An upright shaft links two belt stages that turn a robot's tool. Heights count from the underside of the lower of two bearings, 12 mm bore and 6 wide; the upper one begins at 50, and both inner rings are clamped from above with a spacer between them. Below hang a toothed wheel, 12 mm bore, from −3 to −23.5, its belt at −16 and its set screws at −6.5, and a pinion, 8 mm bore, from −24 to −48, its belt at −33 and its set screws at −45. The pinion's belt pulls with 220 N, the wheel's with 80 N the opposite way, and 1.6 N m passes between them at up to 450 rpm, reversing all day. 400 a year.

Both pulleys overhang the bearings, so bending governs. At the lower bearing it is 220 × 36 − 80 × 19 = 6,400 N mm. On 12 mm that is 38 MPa; an 8 mm shaft would see 127 MPa and bend five times as much. So only the pinion's seat is 8 mm, and the rest is 12. At that step a 1 mm fillet eases the reversing load, where bending is 220 × 10 / 50 = 44 MPa.

I turn it from 42CrMo4 and grind the three seats in one holding, between centres, so the pulleys run true to the bearings. The seats run out to both ends, so a chuck would cover one of them, and that one would need a second holding. For the centres, the lower end has a 60° hole, 2 mm opening to 4.25 mm, and the M5 thread a 60° countersink, 7 mm across at its mouth. A 15 mm collar, 3 mm thick, separates the wheel from the lower bearing. The journal is a few micrometres over 12 mm for a tight fit, and ends 0.3 mm below the top of the upper ring, so that a washer under an M5 screw clamps the rings and not the shaft. For each pulley, a flat 0.5 mm deep gives one of its two set screws a seat and keeps that screw's burr off the bore.

The model, in CadQuery:

```python
"""Idler shaft. Only the pinion's seat is 8 across; wheel and bearings sit on 12.

z = 0 is the pinion's end; the underside of the lower bearing, from which the brief counts, is z = 48.
"""

import cadquery as cq

LEAD_IN = 0.5  # chamfer on seats and spigots
SEAT_PLAY = 0.02  # off the diameter of a spigot in an H7 seat
PITCH = {3: 0.5, 4: 0.7, 5: 0.8, 6: 1.0, 8: 1.25}
SMALL_SHAFT = 8  # a motor's shaft size, for the pinion's seat
SHAFT_FLAT = 0.5
RAIL_Z = 222
PULLEY_HUB_L = 6
WHEEL_HUB_L = 6
IDLER_H = 63
IDLER_LIP = 7
BEARING_BORE = 12
IDLER_SHAFT_Z, IDLER_COLLAR_D, IDLER_COLLAR_L, IDLER_SCREW, IDLER_THREAD = 181, 15, 3, 5, 12
PINION_SEAT_L, PINION_FILLET = 24, 1
CENTRE_D, CENTRE_MOUTH, CENTRE_DEPTH, THREAD_MOUTH = 2, 4.25, 4.5, 7  # the shaft is ground between centres
CENTRE_ANGLE = 60  # the cone in which a grinder's centre sits, at the mouth of a hole

IDLER_SHOULDER = RAIL_Z + IDLER_LIP - IDLER_SHAFT_Z
IDLER_SHAFT_L = RAIL_Z + IDLER_H - IDLER_SHAFT_Z - 0.3
IDLER_JOURNAL = BEARING_BORE + 0.004  # k5
IDLER_FLATS = [
    (SMALL_SHAFT, 0, PULLEY_HUB_L + 1),
    (BEARING_BORE, IDLER_SHOULDER - IDLER_COLLAR_L - WHEEL_HUB_L - 1, IDLER_SHOULDER - IDLER_COLLAR_L - 1),
]  # diameter, from, to

low, step, journal = IDLER_SHOULDER - IDLER_COLLAR_L, PINION_SEAT_L + PINION_FILLET, IDLER_JOURNAL / 2
r, wheel = (SMALL_SHAFT - SEAT_PLAY) / 2, (BEARING_BORE - SEAT_PLAY) / 2

shaft = (
    cq.Workplane("XZ")
    .moveTo(0, 0)
    .lineTo(r - LEAD_IN, 0)
    .lineTo(r, LEAD_IN)
    .lineTo(r, step - PINION_FILLET)
    .tangentArcPoint((r + PINION_FILLET, step), relative=False)
    .lineTo(wheel - LEAD_IN, step)
    .lineTo(wheel, step + LEAD_IN)
    .lineTo(wheel, low)
    .lineTo(IDLER_COLLAR_D / 2, low)
    .lineTo(IDLER_COLLAR_D / 2, IDLER_SHOULDER)
    .lineTo(journal, IDLER_SHOULDER)
    .lineTo(journal, IDLER_SHAFT_L - LEAD_IN)
    .lineTo(journal - LEAD_IN, IDLER_SHAFT_L)
    .lineTo(0, IDLER_SHAFT_L)
    .close()
    .revolve(360, (0, 0), (0, 1))
)

for d, start, end in IDLER_FLATS:  # for the set screws
    shaft = shaft.cut(
        cq.Workplane("XY", origin=(d - SHAFT_FLAT, 0, start)).box(d, d, end - start, centered=(True, True, False))
    )

# A blind thread, with its core hole two pitches deeper.
shaft = (
    shaft.faces(">Z")
    .workplane(origin=(0, 0, 0))
    .hole(IDLER_SCREW - PITCH[IDLER_SCREW], IDLER_THREAD + 2 * PITCH[IDLER_SCREW])
    .faces(">Z")
    .workplane(origin=(0, 0, 0))
    .cskHole(IDLER_SCREW, THREAD_MOUTH, CENTRE_ANGLE, IDLER_THREAD)
)
shaft = (
    shaft.faces("<Z")
    .workplane(origin=(0, 0, 0))
    .cskHole(CENTRE_D, CENTRE_MOUTH, CENTRE_ANGLE, CENTRE_DEPTH)
)

result = shaft
```
